Job: hold the floating tilt bearing, its seal and the angle sensor in one cheek of a camera turret's yoke. Distances run outward along the tilt axis from the pan axis.

- Cheek: 42 mm bore from 59 to 64.6 mm; outer face with three M2 on a 24.4 mm radius at 90°, 210° and 330°, and a 2.5 mm pin at 30°. Two O-rings of 1 mm cord lie in the cheek and seal on the carrier: one in the bore, in a groove from 59.4 to 60.7 mm, and one in the outer face, round the bore and the mouth of the leads' slot.
- Shaft: flange ends at 54.5; 18 mm seal land; 15 mm bearing seat from 59. It is screwed into a 36.2 mm recess in the head, whose end face is at 58.5, and turns with it.
- Bought: seal 18 × 24 × 2.5, bearing 15 × 24 × 5, wave spring 0.7 high.
- Read head on a face at 64.3: M1.6 on a 16.8 mm radius at 145° and 195°. A lead guard beside it: M1.6 on 17.8 mm at 91° and 119°.
- Dome: 44 mm bore, from 66 to 68.9, to be sealed.
- Leads arrive from below at 61.2 to 63.2 mm and end in two plugs, 9 × 7.2 × 2.8 and 7 × 5 × 2.8.

The head weighs 8 N. Salt spray outside. 100 yearly.

Seal, bearing and cheek fit must share one axis, so the carrier is turned from 6061-T6 bar.

A 29 mm nose reaches into the head's recess with 3.6 mm to spare all round. It holds the seal at its mouth, then a 0.8 mm shoulder, then spring and bearing. The bearing's seat is 24.03 mm, so the outer ring slides and the spring takes up play and thermal growth. The seat must be masked from the anodising, which would close it to 24.005 mm: too little once the aluminium shrinks in the cold.

The body fits the cheek's bore. A flange 1.4 mm thick seats on the cheek, with the three screws and the pin. Beyond it a spigot with an O-ring groove fits the dome's bore. A short taper at the body's front leads it into the cheek and through the O-ring in its bore; the flange presses the one in its face.

Leads come in through a 3 mm wide port, milled in the underside. A curved gallery, 3.1 mm deep between radii of 15.2 and 20 mm, takes both plugs on edge. It is open outward, so they can be parted by hand and the carrier drawn without cutting a lead.

The part in build123d (millimetres):

```python
"""Encoder carrier. The loom comes in by the port, and ends at two plugs in an open gallery, so that the carrier can be drawn.
Origin on the tilt axis in the flange's outer face, 66 mm from the pan axis; z points outward and y up"""

import math
from build123d import *

LEAD = 0.4  # lead-in chamfer
SHORT_LEAD = (0.6, 30)
ANODISE = 0.025  # half of it grows outward
FIT = 0.03  # a side, round a spigot that pilots, as coated
PLAY = FIT + ANODISE
PIN = 2.5
RING_FREE = 0.03
GROOVE = {1: (1.3, 0.78), 1.2: (1.6, 0.95), 1.5: (2, 1.15)}  # cord: groove width, gland depth
PITCH = {1.6: 0.35, 2: 0.4, 2.5: 0.45, 3: 0.5, 4: 0.7, 6: 1}
CLEARANCE = {1.6: 1.8, 2: 2.4, 2.5: 2.9, 3: 3.4}
SUNK_HEAD = 2.24  # ISO 10642 head over thread diameter
CHEEK_IN = 59
CHEEK_OUT = 66
BOSS_R = 27
BOSS_OUT = 64.6
CHEEK_BORE_R = 21
CARRIER_SCREW_R, CARRIER_SCREW_ANGLES, PIN_ANGLE = 24.4, (90, 210, 330), 30
CRESCENT_R = 17
CRESCENT_S = 61.2
DOME_BORE_R = 22
TILT_SEAL = (18, 24, 2.5)
TILT_BEARING = (15, 24, 5)
NOSE_R, NOSE_SHOULDER_R, NOSE_SHOULDER, SPIGOT_END = 14.5, 10.2, 0.8, 68.6
TRUNNION_T = 2.5
CABLE_S = 52
READER_S = 64.3
READER_ANGLE = 170
READER_SCREW_R, READER_SCREW_ANGLES = 16.8, (READER_ANGLE + 25, READER_ANGLE - 25)
PORT_W = 3
PORT_DROP = 33
GALLERY_RADII, GALLERY_ANGLES = (15.2, 20), (222, 365)
CLEAT_ANGLE = 105
CLEAT_SCREWS = ((17.3, 4.3), (17.3, -4.3))
UP = (Align.CENTER, Align.CENTER, Align.MIN)
DOWN = (Align.CENTER, Align.CENTER, Align.MAX)


def polar(radius, angles):
    return [(radius * math.cos(math.radians(a)), radius * math.sin(math.radians(a))) for a in angles]


def rise(length, angle):
    """How far a lead-in's cone stands off its cylinder at the mouth."""
    return length * math.tan(math.radians(angle))


def level(z, facing=1):
    """The plane at height z, with its normal up or down, and x."""
    return lambda points: [Plane((x, y, z), x_dir=(1, 0, 0), z_dir=(0, 0, facing)) for x, y in points]


def section(points, datum=0):
    """A half section to revolve about Z. A point is (radius, height), with a chamfer or, if negative, a round."""
    with BuildSketch(Plane.XZ) as half:
        Polygon(*[(r, z - datum) for r, z, *_ in points], align=None)
        for r, z, *edge in points:
            if edge:
                corner = half.vertices().sort_by_distance((r, z - datum, 0))[0]
                chamfer(corner, edge[0]) if edge[0] > 0 else fillet(corner, -edge[0])
    return half.sketch


def gland(bore_r, z, cord):
    """The points of an O-ring groove that starts at z, in a spigot for that bore."""
    width, depth = GROOVE[cord]
    return [(bore_r - PLAY, z), (bore_r - depth, z), (bore_r - depth, z + width), (bore_r - PLAY, z + width)]


def bore(d, depth):
    Cylinder(d / 2, depth, align=DOWN, mode=Mode.SUBTRACT)


def tap_drill_depth(d, depth):
    return depth + 2.5 * PITCH[d]


def tapped(d, depth):
    """A blind thread, with the drilled run-out under it."""
    bore(d, depth)
    bore(d - PITCH[d], tap_drill_depth(d, depth))


def countersunk(d, depth):
    bore(CLEARANCE[d], depth)
    Cone(0, SUNK_HEAD * d / 2, SUNK_HEAD * d / 2, align=DOWN, mode=Mode.SUBTRACT)


def carrier(trunnion_s, body_s, room_r, seat, inside):
    """The nose with seal and bearing, the leads' port, the flange, and the dome's spigot"""
    nose, body, spigot = trunnion_s + TRUNNION_T + 0.5, CHEEK_BORE_R - PLAY, DOME_BORE_R - PLAY
    shoulder = nose + TILT_SEAL[2]
    with BuildPart() as part:
        revolve(section([(TILT_SEAL[1] / 2, nose, 0.3), (NOSE_R, nose, LEAD), (NOSE_R, body_s), (body - rise(*SHORT_LEAD), body_s),
                         (body, body_s + SHORT_LEAD[0]), (body, BOSS_OUT), (BOSS_R - 0.1, BOSS_OUT, 0.2), (BOSS_R - 0.1, CHEEK_OUT),
                         (spigot, CHEEK_OUT), *gland(DOME_BORE_R, CHEEK_OUT + 0.5, 1), (spigot, SPIGOT_END, 0.3), (room_r, SPIGOT_END, 0.3),
                         *inside, (seat, shoulder + NOSE_SHOULDER), (NOSE_SHOULDER_R, shoulder + NOSE_SHOULDER),
                         (NOSE_SHOULDER_R, shoulder), (TILT_SEAL[1] / 2, shoulder)], CHEEK_OUT), Axis.Z)
        with Locations((0, -PORT_DROP, CRESCENT_S - CHEEK_OUT)):
            Cylinder(CRESCENT_R, PORT_W, align=UP, mode=Mode.SUBTRACT)
        with Locations(*polar(CARRIER_SCREW_R, CARRIER_SCREW_ANGLES)):
            countersunk(2, CHEEK_OUT - BOSS_OUT)
        with Locations(*polar(CARRIER_SCREW_R, [PIN_ANGLE])):
            bore(PIN + 0.05, CHEEK_OUT - BOSS_OUT)
    return part.part


def gallery():
    with BuildSketch() as plan:
        with BuildLine(mode=Mode.PRIVATE) as arc:
            CenterArc((0, 0), sum(GALLERY_RADII) / 2, GALLERY_ANGLES[0], GALLERY_ANGLES[1] - GALLERY_ANGLES[0])
        SlotArc(arc.edge(), GALLERY_RADII[1] - GALLERY_RADII[0])
    return plan.sketch


def cleat_screws():
    return [tuple(Vector(at).rotate(Axis.Z, CLEAT_ANGLE))[:2] for at in CLEAT_SCREWS]


seat, room = (TILT_BEARING[1] + RING_FREE) / 2, GALLERY_RADII[1] + 0.1  # this bearing floats on its wave spring
with BuildPart() as part:
    add(carrier(CABLE_S, CHEEK_IN, room, seat, [(room, READER_S), (seat, READER_S, LEAD)]))
    extrude(Pos(0, 0, CRESCENT_S - CHEEK_OUT) * gallery(), READER_S - CRESCENT_S, dir=(0, 0, 1), mode=Mode.SUBTRACT)
    with Locations(*level(READER_S - CHEEK_OUT)(polar(READER_SCREW_R, READER_SCREW_ANGLES) + cleat_screws())):
        tapped(1.6, 3.4)

result = part.part
```
